This member joins the front and rear posts at the top of a cabinet frame, one on each side. The frame carries a vacuum chamber.

- Posts are 50 square steel tube, with axes 720 apart. Their tops are 933 above the floor.
- A sheet cover lies over the frame with its underside at 963.
- Two cross bearers, 30 high with their tops at 963, butt on the inner face, 467 from the cabinet's middle. They meet it 55 and 465 behind the front post's axis.
- A rear rail joins the same face at the rear post; between it and the rear bearer, so does the hoist's plate.
- Worst load, on the side nearer the chamber: 0.9 kN down from the front bearer, 1.8 kN from the rear one, which also takes the hoist with the jar raised.
- Side panels hang 27 outside the posts' outer faces.
- Indoors.
- 50 a year.

Between post tops at 933 and a cover at 963 there is 30 mm of height, and the rear bearer loads the rail far from either post. I saw it from 50 x 30 x 3 box section in mild steel, laid flat, and weld it into the frame.

At 770 long it covers both post tops completely. Its width matches the posts, so the outer faces are flush and the bearers butt on a flat side of their own height.

The rear bearer bends it with 1800 × 465 × 255 / 720 = 296 N m, and the front one adds 18 at the same place. With a section modulus of 3.9 cm³ that makes about 80 MPa, against a yield of 235.

It has no holes: its neighbours in the frame are welded to it, and the cover lies on top. Both sides use the same piece, although only one sees the full load.

The model, in CadQuery:

```python
"""Top side rail."""

import cadquery as cq

TUBE, TUBE_WALL, TOP_RAIL_H = 50, 3, 30
POST_Y = (110, 830)


def box_tube(w, h, wall, length):
    outer = cq.Workplane("XY").box(w, length, h, centered=(True, False, True)).edges("|Y").fillet(wall + 1)
    inner = (
        cq.Workplane("XY")
        .box(w - 2 * wall, length, h - 2 * wall, centered=(True, False, True))
        .edges("|Y")
        .fillet(1)
    )
    return outer.cut(inner)


result = box_tube(TUBE, TOP_RAIL_H, TUBE_WALL, POST_Y[1] - POST_Y[0] + TUBE)
```
